In a ball launcher, a queue of balls waits just short of two spinning wheels. Something must hold the first ball back until the feeder pushes it, even with the launcher aimed 30° down.

- Balls: 40.0 to 40.6 mm, 2.7 g, perhaps two leaning on the stop.
- Tube round the balls: 47 outside, 42.2 bore. At one plane it has a slot 1.2 wide on each side, open inward to 18.7 from the bore's axis.
- The surrounding head leaves room up to a radius of 25 in that plane, and rolls 180° round the tube.
- The feeder's push must pass the ball without marking it.
- 8,000 a year; about 35 balls a minute pass.

Two balls on a 30° slope push with only 2 x 0.0265 x 0.5 = 0.03 N, so a very light spring is enough. A single bow of 0.6 mm spring wire does it, bent on a wire former with no tool of its own to pay for.

The bow lies over the tube at 24.4 mm radius, between the tube's skin at 23.5 and the head at 25. The head thus keeps it in place without a fastener. At each end a 3 mm bend leads into a straight leg at 19 mm from the axis, which drops through the slot to 11.5 below the ball's middle.

Between the legs there is 37.4 mm clear, so a 40 mm ball must spread each by 1.3 mm. Because the whole bow flexes, that takes roughly 0.15 N a leg, which is trivial for the feeder. The ball meets the legs at a slope, so along its path they hold it with only about 0.04 N plus friction. That is little more than the balls' own push, and has to be tested at 30° down.

The part in FreeCAD (millimetres):

```python
"""Retaining spring. A wire bow over the tube, shut in by the head; its legs reach into the bore and hold the next ball back from the wheels."""

import math
import FreeCAD as App
import Part
from FreeCAD import Vector

KEEPER_WIRE = 0.6
KEEPER_X = 19
KEEPER_R = 24.4
KEEPER_TIP = -11.5


def polar(r, angle):
    return Vector(r * math.cos(math.radians(angle)), 0, r * math.sin(math.radians(angle)))


KEEPER_BEND = 3
KEEPER_TURN = math.degrees(math.acos((KEEPER_X - KEEPER_BEND) / (KEEPER_R - KEEPER_BEND)))

knee = polar(KEEPER_R - KEEPER_BEND, KEEPER_TURN)  # centre of the bend between leg and bow
bow = polar(KEEPER_R, KEEPER_TURN)
bend = knee + polar(KEEPER_BEND, KEEPER_TURN / 2)  # halfway round the bend

# from the tip of the left leg over the bow to the tip of the right leg
wire = Part.Wire([
    Part.LineSegment(Vector(-KEEPER_X, 0, KEEPER_TIP), Vector(-KEEPER_X, 0, knee.z)).toShape(),
    Part.Arc(Vector(-KEEPER_X, 0, knee.z), Vector(-bend.x, 0, bend.z), Vector(-bow.x, 0, bow.z)).toShape(),
    Part.Arc(Vector(-bow.x, 0, bow.z), Vector(0, 0, KEEPER_R), bow).toShape(),
    Part.Arc(bow, bend, Vector(KEEPER_X, 0, knee.z)).toShape(),
    Part.LineSegment(Vector(KEEPER_X, 0, knee.z), Vector(KEEPER_X, 0, KEEPER_TIP)).toShape(),
])
profile = Part.Wire([Part.makeCircle(KEEPER_WIRE / 2, Vector(-KEEPER_X, 0, KEEPER_TIP))])
spring = wire.makePipeShell([profile], True, False)

result = spring
Part.show(result)
```
